A silicone skin lies over the thumb's swing gear in a prosthetic hand and must not be drawn into it. We want a guard for one upright shaft, 150 a year.

Heights are from the underside of the aluminium lug that carries the shaft; angles are about the shaft, from the little-finger side (0°) toward the palm (90°). The lug is 7.5 mm high and rounded to 4.2 mm radius about the shaft. On each of its faces lies a bush's flange, 8 mm in diameter and 1 mm thick.
- Below it turns a driver of 6.2 mm radius, from -7.9 to -2.1 mm. A slotted wheel meshes with it between 113 and 259°.
- Above it turns a pinion of 3.7 mm tip radius, from 16 to 19 mm. A larger gear meshes with it between 225 and 315°.

The skin presses lightly from the palm and the little-finger side. Everything inside is greased. The guard goes on last, from the side.

Driver and pinion differ in radius, and one shell can cover both if it steps in between them. Printed in PA12, that stepped shape with its closed roof needs no tool, and the skin's light pressure asks little of it.

The wall is 1 mm. Round the driver the inside radius is 6.6 mm, for 0.4 mm of room; this skirt spans -30 to 105° and ends 0.8 mm short of the slotted wheel. If it stopped at 85°, it would leave the driver open toward the palm, up to the wheel at 113°. It reaches down to -8 mm, because at -7 mm it would leave the driver's lowest 0.9 mm bare. Above, the inside narrows to 4.2 mm, the lug's own radius. The guard therefore seats on the lug, where it is bonded, and still clears the pinion's tips by 0.5 mm, except at their upper edge. The seat ends at 85°, because the lug's flank leaves its rounding near 90°; from there only the skirt runs on, 0.1 mm below the lug's underside.

Round the pinion the hood reaches further, from -30 to 165°, because only the larger gear behind has to get in. A roof 0.4 mm over the pinion closes the top, and its outer edge is rounded to 2 mm where the skin lies on it. The open back lets the guard be pushed on sideways.

The inside of the roof's edge is rounded to 0.5 mm. This leaves the upper edge of the pinion's tips 0.4 mm, and the wall at that edge is still 0.8 mm thick. Rounded to 1 mm, it would leave only 0.2 mm, and a print can be that far out.

CAD program (FreeCAD, mm):

```python
"""Swing guard. Keeps the skin off the pinion and the Geneva driver. It stands about their axis, and is bonded on the bracket's lug, whose underside is at Z = 52."""

import math
import FreeCAD as App
import Part
from FreeCAD import Vector

FINGERS = ("index", "middle", "ring", "little")
KNUCKLE_Y, KNUCKLE_PITCH, FAN = 4, 20, 5
RING_X, RING_Z, RING_FAN = 9, 112.5, 3
INDEX_X, INDEX_Z = -31, 110.5
SWING_X, SWING_Y = -13, 14.7
END_PLAY = 0.1
WORM_MODULE = 0.6
WORM_D = 7
WHEEL_TEETH = {"thumb": 32, "index": 32, "fingers": 24}
WORM_ANGLE = math.degrees(math.asin(WORM_MODULE / WORM_D))
WORM_LEAD = math.pi * WORM_MODULE / math.cos(math.radians(WORM_ANGLE))
WORM_OFFSET = {drive: (WORM_D + teeth * WORM_LEAD / math.pi) / 2 for drive, teeth in WHEEL_TEETH.items()}
CASE_HALF = 6.2
CASE_FACE = {drive: CASE_HALF - offset for drive, offset in WORM_OFFSET.items()}  # Y of the face that lies on the plate, from the wheel's axis
GUARD_GAP = 0.4
CRANK_DROP = 45
SCREW_MODULE = 0.5
SCREW_TEETH = (22, 9)
SCREW_W = 3
SCREW_GEAR_HELIX = 38
GENEVA_CENTRES = 17
GENEVA_Z = 44
GENEVA_HIGH = 5.9
GENEVA_DISC_R = 6.2
DRIVER_LUG_R = 4.2
HOOD_WALL, HOOD_FROM, HOOD_TO, SKIRT_TO = 1, -30, (85, 165), 105  # the swing guard's angles from +X: to where it covers the lug, the pinion, and the Geneva driver
UPPER_LUG = (52, 59.5)
Z_AXIS = Vector(0, 0, 1)


def sin(degrees):
    return math.sin(math.radians(degrees))


def cos(degrees):
    return math.cos(math.radians(degrees))


def polar(r, degrees, centre=(0, 0)):
    return centre[0] + r * cos(degrees), centre[1] + r * sin(degrees)


def point(frame, x=0, y=0, z=0):
    return frame.multVec(Vector(x, y, z))


def knuckle(finger):
    """X along the knuckle's axis, Z up the fanned finger."""
    k = FINGERS.index(finger) - 2
    x, z = (INDEX_X, INDEX_Z) if finger == "index" else polar(k * KNUCKLE_PITCH, -RING_FAN, (RING_X, RING_Z))
    return App.Placement(Vector(x, KNUCKLE_Y, z), App.Rotation(Vector(0, 1, 0), RING_FAN + k * FAN))


def arc(centre_x, centre_z, r):
    """A quarter of a circle in the XZ plane, from +Z to +X."""
    ends = [Vector(centre_x + r * cos(a), 0, centre_z + r * sin(a)) for a in (90, 45, 0)]
    return Part.Arc(*ends).toShape()


def sector(start, bottom, top):
    """A quarter of a disc that reaches past the guard's wall."""
    disc = Part.makeCylinder(10, top - bottom, Vector(0, 0, bottom), Z_AXIS, 90)
    return disc.rotated(Vector(0, 0, 0), Z_AXIS, start)


CRANK_Y = CASE_FACE["fingers"] - CASE_FACE["index"]  # both cases lie on the back of the plate
CRANK = knuckle("index") * App.Placement(Vector(0, CRANK_Y, -CRANK_DROP), App.Rotation())
INDEX_FAN = RING_FAN - 2 * FAN
SCREW_HELIX = (SCREW_GEAR_HELIX, 90 + INDEX_FAN - SCREW_GEAR_HELIX)  # the pinion has the larger share, which makes it thicker
SCREW_R = [SCREW_MODULE * teeth / 2 / cos(helix) for teeth, helix in zip(SCREW_TEETH, SCREW_HELIX)]
DRIVER_Y = CRANK.Base.y + sum(SCREW_R)
GENEVA_LINE = math.degrees(math.asin((DRIVER_Y - SWING_Y) / GENEVA_CENTRES))
DRIVER_X = SWING_X + GENEVA_CENTRES * cos(GENEVA_LINE)
SCREW_GEAR_X = (DRIVER_X - CRANK.Base.x) / cos(INDEX_FAN)
SCREW_Z = point(CRANK, SCREW_GEAR_X).z

inside, skirt, roof, step = DRIVER_LUG_R, GENEVA_DISC_R + GUARD_GAP, SCREW_Z + SCREW_W / 2 + GUARD_GAP, GENEVA_Z + GENEVA_HIGH + GUARD_GAP
outside, above_lug = inside + HOOD_WALL, UPPER_LUG[1] + END_PLAY
top = roof + HOOD_WALL
outer_r, inner_r = 2, 0.5  # a larger one inside would come too near the pinion's tips

crown = [(inside - inner_r, roof), (0, roof), (0, top), (outside - outer_r, top)]
wall = [(outside, top - outer_r), (outside, step + 2.6), (skirt + HOOD_WALL, step + 0.4), (skirt + HOOD_WALL, GENEVA_Z), (skirt, GENEVA_Z), (skirt, step), (inside, step + 1.8), (inside, roof - inner_r)]
edges = Part.makePolygon([Vector(x, 0, z) for x, z in crown]).Edges
edges.append(arc(outside - outer_r, top - outer_r, outer_r))
edges += Part.makePolygon([Vector(x, 0, z) for x, z in wall]).Edges
edges.append(arc(inside - inner_r, roof - inner_r, inner_r))
profile = Part.Face(Part.Wire(edges))

guard = profile.revolve(Vector(0, 0, 0), Z_AXIS, HOOD_TO[1] - HOOD_FROM)
guard = guard.rotated(Vector(0, 0, 0), Z_AXIS, HOOD_FROM)
# the lug's flank is in the way from here, so only the skirt below it runs on
guard = guard.cut(sector(HOOD_TO[0], UPPER_LUG[0] - END_PLAY, above_lug))
guard = guard.cut(sector(SKIRT_TO, GENEVA_Z - 1, UPPER_LUG[0] + 1))

result = guard
Part.show(result)
```
